- Seals the rear lid of a servo motor against dust and splashes; the body can reach 100 °C.
- All outlines follow the motor's rear mouth: the union of an 84 mm circle and two rectangles, 91 × 38 and 52 × 87 mm, on one centre, with 4 mm corners.
- The lid has a seat 1.35 mm deep. Its inner wall is a lip, 0.3 mm inside the mouth's outline at the seat's floor. Its outer wall lies 3.3 mm outside the outline at the open edge and 3.2 mm at the floor.
- The lid closes metal to metal on the flat face round the mouth. Four M3 screws at (±28.3, ±45.3) hold it, so closing force should be low.
- It must stay in the lid while the lid is held upright and fitted, and again after service.
- 6,000 a year.

Four small screws cannot squeeze solid rubber evenly round so long a joint, so the gasket is soft closed-cell silicone foam, which also stands 100 °C. It is cut from self-adhesive sheet on a steel-rule die, which suits a flat ring with a loose tolerance.

The sheet is 2 mm thick. Closed into the 1.35 mm seat it is squeezed by (2 − 1.35) / 2, about a third.

The inner edge is cut 0.25 mm a side smaller than the lip. The ring stretches a little and hugs the lip, so it finds its own place before the adhesive grips, and it stays there when the lid is upright. Hugging the lip also pushes the outer edge out by up to 0.25 mm. Cut 3 mm outside the mouth, that edge would meet the seat's wall at the floor and, at four corners, stand up to 0.2 mm in the way of the M3 screws, which could drag the foam as they turn. So it is cut 2.2 mm outside the mouth. On the lip it then ends 0.7 mm short of the wall at the floor and 0.6 mm clear of the screws. That covers the 0.2 mm that the lid can shift on its 3.4 mm screw holes and some 0.3 mm from the die, and the foam still has somewhere to spread. About 2.4 mm of its width still bears on the flat face round the mouth. The ring is 2.75 mm wide.

CAD program (build123d, mm):

```python
"""Cover gasket."""

from build123d import *

ROOM_R = 42
ROOM_SIDE = (91, 38)
ROOM_TOP = (52, 87)
ROOM_FILLET = 4
GASKET_W = 2.2  # outside the mouth; on the lip it moves out by up to GASKET_STRETCH, and still clears the lid's screws
GASKET_T = 2
GASKET_STRETCH = 0.25  # it is cut this much a side under the lip that it hugs
LIP_PLAY = 0.3


def room_outline(grow=0.0):
    """The mouth of the cap's rear room, which the cover's lip and the gasket follow."""
    with BuildSketch() as room:
        Circle(ROOM_R)
        Rectangle(*ROOM_SIDE)
        Rectangle(*ROOM_TOP)
        fillet(room.vertices(), ROOM_FILLET)
        if grow:
            offset(amount=grow)
    return room.sketch


with BuildPart() as gasket:
    extrude(room_outline(GASKET_W), amount=GASKET_T)
    extrude(room_outline(-LIP_PLAY - GASKET_STRETCH), amount=GASKET_T, mode=Mode.SUBTRACT)

result = gasket.part
```
